- Floor plate of a 40 kg restaurant robot, inside a round skirt of 247 mm inner radius. Its two seam ribs, 8 wide at y 0, reach in to x ±242.4.
- Datum: plate's centre; x left, y back. Underside 102 mm above the floor.
- Drive wheels, 106 × 30, at (±210, 0), rise to 109 above the floor.
- Ball bushes, body 19, at (±202, ±74); their M4 screws 14.5 either side in y.
- Pillars, M8: (±125, ±95).
- Below: castor brackets, 64 × 60, at (±125, ±155); leg tabs, 6 × 12, at (±46, ±209), (±170, ±124).
- Skirt feet, M5, radius 228, at 28, 152, 208, 270 and 332° from x, adjustable by 1.
- Battery drawer on top: M4 pegs (±76, −76), M5 screws (±56, 126).
- Sensor bracket, M4: (±60, −138), (±60, −92).
- Cable grommets, 25: (±25, −106). Earth, M3: (−165, 95).
- Cooling air: 4,000 mm² behind the drawer, which ends at y 137.
- Shove: 200 N, 782 above the plate. 150 a year.

Nearly everything here is a hole in a known place, so the part is one laser-cut steel disc. Steel lets the castor brackets and legs be welded on. At 480 mm across it keeps 7 mm from the skirt's wall and 2.4 mm from its ribs, of which 1.4 mm is left when the skirt is shifted by its 1 mm.

The shove puts 200 × 782 / 190 / 2 = 410 N on each pillar. The nearest wall of a castor bracket is 30 mm away, so the plate bends with 12 N m over 64 mm of width. At 4 mm thick that is 72 MPa, and an M5 thread still gets five turns.

The wheels come up through the plate. At full rise a wheel is 53 mm long at the underside, so windows of 38 × 80 mm clear it by 4 mm at the sides and 13 at the ends.

Skirt holes of 7 mm round an M5 give the 1 mm of adjustment. Leg slots are 0.2 mm larger than the tabs, so the legs place themselves for welding. A slot of 100 × 50 mm lets in the air. The plate is powder-coated, with threads and earth point masked.

The model, in CadQuery:

```python
"""Base plate."""

import math
import cadquery as cq

BASE_T = 4
BASE_R = 240
TRACK = 420
WHEEL_SLOT = (38, 80)
GUIDE_X = 202
GUIDE_Y = 74
BUSH_D = 19
BUSH_PITCH = 29
BUSH_PLAY = 0.5  # in the base plate, before the powder coat
OUTRIGGERS = [(s * x, t * y) for x, y in ((60, 209), (184, 124)) for t in (-1, 1) for s in (-1, 1)]
OUTRIGGER_HUB = 22
LEG_T = 6
LEG_TAB, LEG_PLAY = (12, 3.5), 0.2  # width and height; it places the leg in a slot of the base plate, and ends under the drawer's way
SENSOR_Y = -124
SENSOR_BOLTS = [(x, y) for x in (-60, 60) for y in (-14, 32)]
BATTERY_Y = 25
TRAY_BOLTS, TRAY_PEGS = [(x, 101) for x in (-56, 56)], [(x, -101) for x in (-76, 76)]  # from its middle: screwed behind, hooked under two pegs in front
PILLARS = [(x, y) for x in (-125, 125) for y in (-95, 95)]
MOTOR_HOLE = (-25, -106)
SIGNAL_HOLE = (25, -106)
GROMMET_D = 25
EARTH = (-165, 95)
SKIRT_BRACKETS = (28, 152, 208, 270, 332)  # degrees from +x, clear of drives, castors, outriggers and battery door
SKIRT_BOLT_R = 228
SKIRT_BOLT_HOLE = 7  # round an M5, so that the skirt can be centred
SIDES = (1, -1)

GUIDES = [(x, y) for x in (GUIDE_X, -GUIDE_X) for y in (-GUIDE_Y, GUIDE_Y)]
SKIRT_BOLTS = [(SKIRT_BOLT_R * math.cos(math.radians(a)), SKIRT_BOLT_R * math.sin(math.radians(a))) for a in SKIRT_BRACKETS]
LEGS = [(x - math.copysign((OUTRIGGER_HUB + LEG_T) / 2, x), y) for x, y in OUTRIGGERS]
BUSH_SCREWS = [(x, y + s * BUSH_PITCH / 2) for x, y in GUIDES for s in SIDES]
BASE_TAPS = [(4, [*((x, SENSOR_Y + y) for x, y in SENSOR_BOLTS), *((x, BATTERY_Y + y) for x, y in TRAY_PEGS), *BUSH_SCREWS]),
             (5, [(x, BATTERY_Y + y) for x, y in TRAY_BOLTS]), (3, [EARTH])]

wheel_slots = cq.Workplane("XY").rarray(TRACK, 1, 2, 1).rect(*WHEEL_SLOT).extrude(BASE_T).edges("|Z").fillet(8)

result = (
    cq.Workplane("XY")
    .circle(BASE_R)
    .extrude(BASE_T)
    .cut(wheel_slots)
    .faces(">Z")
    .workplane(origin=(0, 0, 0))
    .pushPoints(LEGS)
    .rect(LEG_T + LEG_PLAY, LEG_TAB[0] + LEG_PLAY)
    .cutThruAll()
    .pushPoints([(0, 165)])
    .slot2D(100, 50)  # cooling air comes in here
    .cutThruAll()
    .pushPoints(PILLARS)
    .hole(8.5)
    .pushPoints(SKIRT_BOLTS)
    .hole(SKIRT_BOLT_HOLE)
    .pushPoints(GUIDES)
    .hole(BUSH_D + BUSH_PLAY)
    .pushPoints([MOTOR_HOLE, SIGNAL_HOLE])
    .hole(GROMMET_D)
)
for d, places in BASE_TAPS:
    result = result.pushPoints(places).hole(d)
```
